Signal air at 1.5 to 8 bar pushes this piston along a 32 mm aluminium cylinder, and the piston pushes a valve spool. It is not fixed to the spool, whose end is a flat 8.4 mm across, in one case with a 2.9 mm centre hole. After 5 mm the piston lands on a flat face with a hole of up to 17 mm, carrying up to 643 N.

A bought lip seal, 32 x 24 x 3.25 mm, does the sealing. The cylinder is 22 mm deep and the front face travels 10 mm from its open end, where the first 1.3 mm is a chamfer. Temperature runs from -5 to 70 °C. The yearly need is 20,000.

The piston only pushes, so it can be a plain disc with one groove. Acetal runs on the cylinder wall without scoring it. The highest pressure on it is at the spool end with the centre hole, if the spool sticks: 643 N on 49 mm² is 13 MPa, well within acetal's strength.

It is turned and parted from rod in one chucking. A moulded piston would have a parting line across the groove, just where the seal sits.

The diameter is 31.6 mm. From 20 to 70 °C acetal grows by about 0.17 mm at this size, so the 0.4 mm of play is never used up. The length is 10 mm, which leaves 2 mm free behind it at the end of travel. The groove is 24 mm in diameter and 3.5 mm wide, 0.25 mm more than the seal. It starts 3 mm from the front face, so the seal stays clear of the cylinder's chamfer when the piston has landed.

The part in CadQuery (millimetres):

```python
"""Piston. The face that pushes the spool is z = 0."""

import cadquery as cq

BREAK = 0.3
PISTON_D, PISTON_L, PISTON_RING, PISTON_GROOVE, PISTON_GROOVE_W = 31.6, 10, 3, 24, 3.5

groove = (
    cq.Workplane("XY")
    .workplane(offset=PISTON_RING)
    .circle(PISTON_D)
    .circle(PISTON_GROOVE / 2)
    .extrude(PISTON_GROOVE_W)
)

piston = (
    cq.Workplane("XY")
    .circle(PISTON_D / 2)
    .extrude(PISTON_L)
    .edges("%CIRCLE")
    .chamfer(BREAK)
    .cut(groove)
)

result = piston
```
